- Holds the fixed ends of two small cable chains, back to back, on a travelling carriage.
- Datum: the carriage plate's front face, at the post's centre.
- Plate: 12 mm thick, with two 5.5 mm holes 9 mm above and below centre, for M5 × 20 screws from behind.
- Chain brackets: one on each side, their seats 15 mm left and right of centre. Each is 34 mm high and 35 mm wide, with its middle 48 mm before the plate. Each takes two M4 × 10 countersunk screws, 9 mm above and below centre, through a 3 mm base.
- Load: each chain with its lines weighs about 0.3 kg. Carriage ramps are 5 m/s².
- Coolant mist. 120 a year.

The two brackets face away from each other with 30 mm between their seats. A solid block fills that gap in one piece and puts both seats parallel. A folded sheet bracket would need weld nuts for the chain screws, and its seats would be only as parallel as its folds.

The block is milled 6061, 30 × 35 × 66 mm. Its 66 mm length backs the brackets' full width, which ends 65.5 mm from the plate; its 35 mm height backs their 34 mm.

Two M5 threads, 10 mm deep, face the plate and receive 8 mm of screw. The M4 threads are 9 mm deep from each side. With their drill points they still leave about 8 mm of metal between opposite holes. The chains' 6 N at 48 mm pull the M5 screws with only some 16 N.

CAD program (CadQuery, mm):

```python
"""Chain post."""

import cadquery as cq

LEFT = (-1, 0, 0)
RIGHT = (1, 0, 0)
BACK = (0, 1, 0)
PITCH = {3: 0.5, 4: 0.7, 5: 0.8, 6: 1, 8: 1.25, 10: 1.5, 12: 1.75, 16: 2}  # ISO 261
RAIL_H = 28
CHAIN_HOLES = 9
CHAIN_POST_W, CHAIN_POST_H, CHAIN_POST_D = 30, 35, 66
BAR = 40
BAR_BACK = BAR / 2 + RAIL_H


def drilled(body, way, origin, d, depth):
    face = cq.Workplane(cq.Plane(origin, (0, 0, 1), way))
    return (
        body.copyWorkplane(face)
        .pushPoints([(-CHAIN_HOLES, 0), (CHAIN_HOLES, 0)])
        .hole(d, depth)
    )


def tapped(body, way, origin, d, depth):
    """A metric thread; a blind one is drilled three pitches deeper."""
    body = drilled(body, way, origin, d, depth)
    return drilled(body, way, origin, round(d - PITCH[d], 1), depth + 3 * PITCH[d])


post = cq.Workplane("XY").box(CHAIN_POST_W, CHAIN_POST_D, CHAIN_POST_H).translate((0, -CHAIN_POST_D / 2, 0))
post = tapped(post, BACK, (0, 0, 0), 5, 10)
post = tapped(post, RIGHT, (CHAIN_POST_W / 2, -BAR_BACK, 0), 4, 9)
post = tapped(post, LEFT, (-CHAIN_POST_W / 2, -BAR_BACK, 0), 4, 9)

result = post
```
